A folding camping chair stands on four of these. One piece must serve every corner, turned by quarters. Datum: the corner's vertical axis at the ground, x and y inward along two sides.

- Two 16 mm tubes pivot here on 5 mm rivets, 17 mm above the ground. One rivet lies along y at x = 23, with its tube's axis at y = 13.25. The other lies along x at y = 23, with its tube's axis at x = -7.25.
- Each runs 8.5 mm past its rivet and swings from 44° to 86°.
- At the rear corners a coated 16.14 mm post stands on the datum axis. A 4 mm rivet holds it, set from the chair's rear, 11.5 mm above the post's end.
- Load: 250 N down, half from each tube; the post adds about 80 N sideways.
- Folded, the next foot's axis is 83 mm away.
- Rain, sand, soft grass.
- 800,000 a year.

Two walls at right angles, a socket and a pad in one piece call for injection moulding, and PA6 is tough enough for the rivets. The walls are 4 mm thick at the root and stand 0.25 mm clear of the tubes. Each tube pulls 10.25 mm from the middle of its wall, so 125 N twists the wall with 1.3 Nm. The walls therefore run into the socket's boss, which braces one end.

The pad is 47 mm square with rounded corners and rests on about 1,750 mm², so 250 N presses the ground with only 0.14 MPa. It reaches 33.5 mm inward, short of the next foot when folded. Its 3.5 mm floor carries the post, and the lowest corner of a swinging tube passes 1.8 mm above it.

The socket starts at 16.3 mm and widens with 0.6° of draft. Two cross holes let one piece serve both rear corners. A 6 mm hole drains the socket.

The model, in CadQuery:

```python
"""Foot."""

from math import radians, tan
import cadquery as cq

RIVET_HOLE = 5.3
BLIND_HOLE = 4.2
DRAFT = 0.6
PAD, PAD_BACK, PAD_REACH, ROOT_R, PAD_R = 3.5, 13.5, 33.5, 1, 1.5
WALL, WALL_IN, WALL_H, WALL_REACH, WALL_R = 4, 3, 27, 32, 8  # the walls stand WALL_IN inside the socket's axis
PIVOT, PIVOT_Z = 23, 17  # a rivet's place from the socket's axis and from the pad's underside
SOCKET_D, SOCKET_BORE, SOCKET_HOLE_Z = 23, 16.3, 15  # socket for 16 mm tube
DRAIN_D = 6  # in the socket's floor


def pierced_wall(start):
    """A wall along x on top of a pad, with a rivet hole."""
    lean = (WALL_H - PAD) * tan(radians(DRAFT))
    side = (
        cq.Workplane("XZ")
        .polyline([(start, PAD), (WALL_REACH, PAD), (WALL_REACH - lean, WALL_H), (start + lean, WALL_H)])
        .close()
        .extrude(-WALL_IN - WALL)
        .edges("|Y").edges(">Z").edges(">X")
        .fillet(WALL_R)
    )
    low, high = WALL_IN - WALL / 2, WALL_IN + WALL / 2
    section = (
        cq.Workplane("YZ")
        .workplane(offset=-WALL)
        .polyline([(low, PAD), (high, PAD), (high - lean, WALL_H), (low + lean, WALL_H)])
        .close()
        .extrude(WALL_REACH + 2 * WALL)
    )
    rivet = (
        cq.Workplane("XZ", origin=(PIVOT, WALL_IN, PIVOT_Z))
        .circle(RIVET_HOLE / 2)
        .extrude(WALL, both=True)
    )
    return side.intersect(section).cut(rivet)


def corner_joint(height):
    """Pad, walls and a boss that is still solid."""
    pad = (
        cq.Workplane("XY", origin=(0, 0, PAD))
        .moveTo(12 - PAD_BACK, -PAD_BACK)
        .lineTo(PAD_REACH - 10, -PAD_BACK)
        .tangentArcPoint((10, 10))
        .lineTo(PAD_REACH, PAD_REACH - 22)
        .tangentArcPoint((-22, 22))
        .lineTo(10 - PAD_BACK, PAD_REACH)
        .tangentArcPoint((-10, -10))
        .lineTo(-PAD_BACK, 12 - PAD_BACK)
        .tangentArcPoint((12, -12))
        .close()
        .extrude(-PAD, taper=2)
        .faces("<Z").edges()
        .fillet(PAD_R)
    )
    boss = (
        cq.Workplane("XY", origin=(0, 0, PAD))
        .circle(SOCKET_D / 2)
        .extrude(height - PAD, taper=DRAFT)
        .rotate((0, 0, 0), (0, 0, 1), 225)
    )
    wall = pierced_wall(SOCKET_BORE / 2)
    joint = pad.union(boss).union(wall).union(wall.mirror((1, -1, 0)))
    pad_face = joint.faces("|Z").faces("<Z[-2]").val()
    roots = [edge for wire in pad_face.innerWires() for edge in wire.Edges()]
    return joint.newObject(roots).fillet(ROOT_R)


socket = cq.Workplane("XY", origin=(0, 0, PAD)).circle(SOCKET_BORE / 2).extrude(WALL_H, taper=-DRAFT)
drain = cq.Workplane("XY").circle(DRAIN_D / 2).extrude(PAD)
hole_y = cq.Workplane("XZ", origin=(0, 0, SOCKET_HOLE_Z)).circle(BLIND_HOLE / 2).extrude(SOCKET_D)
hole_x = cq.Workplane("YZ", origin=(0, 0, SOCKET_HOLE_Z)).circle(BLIND_HOLE / 2).extrude(-SOCKET_D)

result = corner_joint(WALL_H).cut(socket).cut(drain).cut(hole_y).cut(hole_x)
```
